Two latch keys in a hand tool are coupled by a link, and each key needs an arm to join it to that link. One tool holds two arms, so 400 are needed a year. Datum: key axis, seen from the link's side, arm at the start of its stroke.

- Key shaft 13.98 mm, to be joined by a 3.5 mm spring pin square to the arm's direction.
- Link pivot: a shoulder screw with a 6 mm long M4 thread, at (-15, -15). 293 N along x, 587 N if a latch jams.
- Stroke 90 degrees anticlockwise, ended by fixed 6 mm pins at (±16.5, 6), 533 N each.
- A sprung 5 mm ball presses on the rear face at (0, -17) with 20 to 31 N. It must hold the arm at both ends with 0.3 N m or more.
- Room: 7 mm along the axis; x ±22, y -28.5 to 12.
- No loose debris.

One flat piece can do all four jobs: arm, hub, stop and detent. I laser-cut it from 6.35 mm 304 sheet, then bore, tap and dimple it on the mill. The thickness takes the M4 thread and leaves 1.4 mm of metal on each side of the 3.5 mm cross hole.

The outline is a quadrant with its straight flanks 3 mm past the axis. Each flank meets a stop pin squarely at its end of the stroke, exactly 90 degrees apart.

The hub is 22 mm across, a 4 mm wall round the bore. A jammed latch puts 587 N x 15 mm = 8.8 N m through the pin, 629 N on each side, which is 45 MPa on the hub. The cross hole comes out on the round of the hub, clear of the arm.

Two conical dimples, 3.8 mm wide with 45 degree sides, lie at 17 mm radius. With 20 N on the ball each holds 0.34 N m.

CAD program (build123d, mm):

```python
"""Crank. A flat quadrant: its flanks meet the stop pins, its back carries the detent's dimples"""

from build123d import *

BORE = 14
THROW, ARM_T, ARM_R, FLANK, HUB_D, BLEND_R, PIN_D = 15, 6.35, 5, 3, 22, 3, 3.5
DETENT_R = 17
DIMPLE_D = 3.8
PIVOT_THREAD = 4
DIMPLES = [(-DETENT_R, 0), (0, -DETENT_R)]
PIVOT = (-THROW, -THROW)
CROSS_WAY = Vector(1, -1, 0).normalized()
UP = (Align.CENTER, Align.CENTER, Align.MIN)


def crank_outline():
    low = -THROW - ARM_R
    corners = {(low, FLANK): FLANK, (low, low): ARM_R, (FLANK, low): FLANK}
    with BuildSketch() as outline:
        Polygon(*corners, (FLANK, FLANK), align=None)
        for corner, radius in corners.items():
            fillet(outline.vertices().sort_by_distance(corner)[0], radius)
        Circle(HUB_D / 2)
        fillet(outline.vertices().sort_by_distance((0, 0))[:2], BLEND_R)
    return outline.sketch


with BuildPart() as crank:
    extrude(crank_outline(), ARM_T)
    Hole(BORE / 2)
    with Locations(PIVOT):
        Hole(PIVOT_THREAD / 2)
    with Locations(*DIMPLES):
        Cone(DIMPLE_D / 2, 0, DIMPLE_D / 2, align=UP, mode=Mode.SUBTRACT)
    with Locations(Plane((0, 0, ARM_T / 2), z_dir=CROSS_WAY)):
        Hole(PIN_D / 2)

result = crank.part
```
